Please design the body of a small push-along wooden bulldozer; everything else hangs on it. Measure from the middle axle, 12 mm above the floor. Three 5.9 mm axles turn in the body, at 25.5 mm pitch. Their 24 mm wheels have inner faces 41.6 mm apart.

The cab's base, 34 x 22 mm, sits 13 mm above the axles, with its front 17.5 mm ahead. Two 5.9 x 20 mm dowels tie it down, 8.5 mm behind the datum and 5 mm each side of centre; 7 mm of each goes into the cab.

Two blade legs, 8 mm wide and centred 15.5 mm off the middle, must stop against the body 32 mm ahead, below axle height. They push with up to 210 N together. Above, their backs slope rearward, from 32 mm ahead at 2.5 mm up to 27 mm ahead at 13.5 mm up. Swung over, the blade lands on top, 21 mm behind the datum. Indoor damp varies. We need 10,000 a year, pale and unpainted.

One beech slab does all this: 64 mm long, 40 wide and 20 high, crosscut from planed strip with the grain lengthwise. The width leaves 0.8 mm to each wheel for swelling. The underside clears the floor by 5 mm.

The front face is the legs' stop. At 210 N over two 8 mm legs and about 7 mm of height it sees 1.9 MPa, on end grain. Above it a bevel runs back to the deck, clear of the sloping legs. The deck continues to 28 mm behind the datum, so the blade lands on a flat.

The axle bores are 6.5 mm, for 0.6 mm of play, and are drilled in one clamping because a low middle axle would make the toy rock. At least 2.8 mm of wood remains between the front bore and the bevel. The 6 mm dowel holes are 13 mm deep and lie between two bores, 2.25 mm from the middle one. Edges are rounded by 1 mm, and the ends eased by 0.5 mm.

The model, in CadQuery:

```python
"""Chassis. Origin: on the deck, over the middle of the middle axle."""

from math import radians, tan
import cadquery as cq

EDGE_R = 1  # routed and planed edges
EASED_R = 0.5  # chassis ends
DOWEL_HOLE = 6  # glued seat for 6 mm dowel rod
RUNNING_BORE = 6.5  # axles turn in through bores
WHEEL_D = 24
AXLE_PITCH = 25.5
CHASSIS_W = 40  # as wide as the blade's two legs with their side play, so that they fall between the front wheels
CHASSIS_L, CHASSIS_H = 64, 20
DECK_REAR_Y = 28
DECK_FRONT_Y, END_SLOPE = -25, 30  # both ends of the deck are bevelled
DECK_Z = WHEEL_D + 1  # the folded blade lies on the deck, clear of the wheels
PIN_PITCH = 10
PIN_Y = 8.5
PIN_IN_DECK = 13
AXLE_YS = (-AXLE_PITCH, 0, AXLE_PITCH)
AXLE_Z = WHEEL_D / 2
PIN_XS = (-PIN_PITCH / 2, PIN_PITCH / 2)
FRONT_BEVEL, REAR_BEVEL = CHASSIS_L / 2 + DECK_FRONT_Y, CHASSIS_L / 2 - DECK_REAR_Y

end, slope = CHASSIS_L / 2, tan(radians(END_SLOPE))
chassis = (
    cq.Workplane("YZ")
    .polyline([(-end, -CHASSIS_H), (end, -CHASSIS_H), (end, -REAR_BEVEL / slope), (DECK_REAR_Y, 0),
               (DECK_FRONT_Y, 0), (-end, -FRONT_BEVEL / slope)])
    .close()
    .extrude(CHASSIS_W / 2, both=True)
    .edges("|Y").fillet(EDGE_R)
    .edges("not |Y").fillet(EASED_R)
    .copyWorkplane(cq.Workplane("YZ", origin=(CHASSIS_W / 2, 0, 0)))
    .pushPoints([(y, AXLE_Z - DECK_Z) for y in AXLE_YS])
    .hole(RUNNING_BORE)
    .copyWorkplane(cq.Workplane("XY"))
    .pushPoints([(x, PIN_Y) for x in PIN_XS])
    .hole(DOWEL_HOLE, PIN_IN_DECK)
)

result = chassis
```
